Inside a prosthetic palm, one pull has to reach four fingers, even when some of them have already met the object. This floating bar divides it.

Datum: the middle of the bar's flat finger side, X toward the fingers, Y toward the thumb.

- Index and middle finger share one cord, which arrives along X at Y = 20 and 12. Ring and little finger share another, at Y = −12 and −20. In each pair the cord must be able to run from one finger to the other.
- A link cord pulls the bar toward the wrist with up to 122 N. Index and middle finger are to get 38 N each, the other two 23 N each, also when the bar swings.
- All cords are 0.8 mm braided line. The link is tied on here.
- The room is 52 mm wide in Y.

Damp at times. 60 a year.

Each pair's cord turns back inside one end of the bar, in a half-round channel of 4 mm radius and 2.2 mm bore. If one finger stops, the cord slides and the other goes on closing.

The pairs pull 32 mm apart, with 76 and 46 N. The bar balances where the link sits 16 × (76 − 46) / 122 = 4 mm from the middle, toward the index finger. The link's bearing point lies on the same straight line as the cords' exits, so the shares hold when the bar swings. A round nose on the finger side carries its eye.

The eye is rounded at both mouths by 1.8 mm, because a sharp edge would cut the line.

The bar is a 7 mm thick PETG print, 46 mm long and 7 mm deep. Beside the nose it bends under 46 N × 15.5 mm, which is 12 MPa. It prints flat, so that this pull runs along the layers.

The part in FreeCAD (millimetres):

```python
"""Primary bar. Each pair of fingers hangs on one cord, which slides round a bend in one end.."""

import math

import FreeCAD as App
import Part
from FreeCAD import Vector

CORD_WAY_D = 2.2
BALANCE_T = 7
PRIMARY_SPAN = 32
PRIMARY_W = 7
LOOP_R = 4
LINK_Y = 4  # the link pulls the primary bar so far from its middle, toward the index
TIE_EDGE, TIE_NOSE_R = 1.8, 4.5


def tie_eye():
    """Through a balance bar, rounded at both ends: a cord goes through it twice, and is tied to itself round the bar's edge."""
    throat, half = CORD_WAY_D / 2, BALANCE_T / 2
    mouth, straight = throat + TIE_EDGE, half - TIE_EDGE
    d = TIE_EDGE * math.sqrt(0.5)
    p = [
        Vector(0, 0, -half),
        Vector(mouth, 0, -half),
        Vector(throat, 0, -straight),
        Vector(throat, 0, straight),
        Vector(mouth, 0, half),
        Vector(0, 0, half),
    ]
    profile = Part.Wire([
        Part.LineSegment(p[0], p[1]).toShape(),
        Part.Arc(p[1], Vector(mouth - d, 0, -straight - d), p[2]).toShape(),
        Part.LineSegment(p[2], p[3]).toShape(),
        Part.Arc(p[3], Vector(mouth - d, 0, straight + d), p[4]).toShape(),
        Part.LineSegment(p[4], p[5]).toShape(),
        Part.LineSegment(p[5], p[0]).toShape(),
    ])
    return Part.Face(profile).revolve(Vector(0, 0, 0), Vector(0, 0, 1), 360)


def tie_at(y, pull):
    """An eye's centre: the side that its cord bears on lies at X = 0, in line with the mouths of the fingers' channels, so that the shares hold when the bar swings."""
    return Vector(-pull * CORD_WAY_D / 2, y, 0)


ends = [Vector(0, side * PRIMARY_SPAN / 2, 0) for side in (1, -1)]
tie = tie_at(LINK_Y, -1)

z = Vector(0, 0, -BALANCE_T / 2)
tip = PRIMARY_SPAN / 2 + PRIMARY_W
d = PRIMARY_W * math.sqrt(0.5)
nose = math.sqrt(TIE_NOSE_R**2 - tie.x**2)  # half the nose's width at X = 0
p = [
    Vector(0, -tip, 0) + z,
    Vector(0, tie.y - nose, 0) + z,
    Vector(0, tie.y + nose, 0) + z,
    Vector(0, tip, 0) + z,
    Vector(-PRIMARY_W, PRIMARY_SPAN / 2, 0) + z,
    Vector(-PRIMARY_W, -PRIMARY_SPAN / 2, 0) + z,
]
outline = Part.Wire([
    Part.LineSegment(p[0], p[1]).toShape(),
    Part.Arc(p[1], tie + Vector(TIE_NOSE_R, 0, 0) + z, p[2]).toShape(),
    Part.LineSegment(p[2], p[3]).toShape(),
    Part.Arc(p[3], ends[0] + Vector(-d, d, 0) + z, p[4]).toShape(),
    Part.LineSegment(p[4], p[5]).toShape(),
    Part.Arc(p[5], ends[1] + Vector(-d, -d, 0) + z, p[0]).toShape(),
])
part = Part.Face(outline).extrude(Vector(0, 0, BALANCE_T))
for end in ends:
    part = part.cut(Part.makeTorus(LOOP_R, CORD_WAY_D / 2, end))
part = part.cut(tie_eye().translated(tie))

result = part
Part.show(result)
```
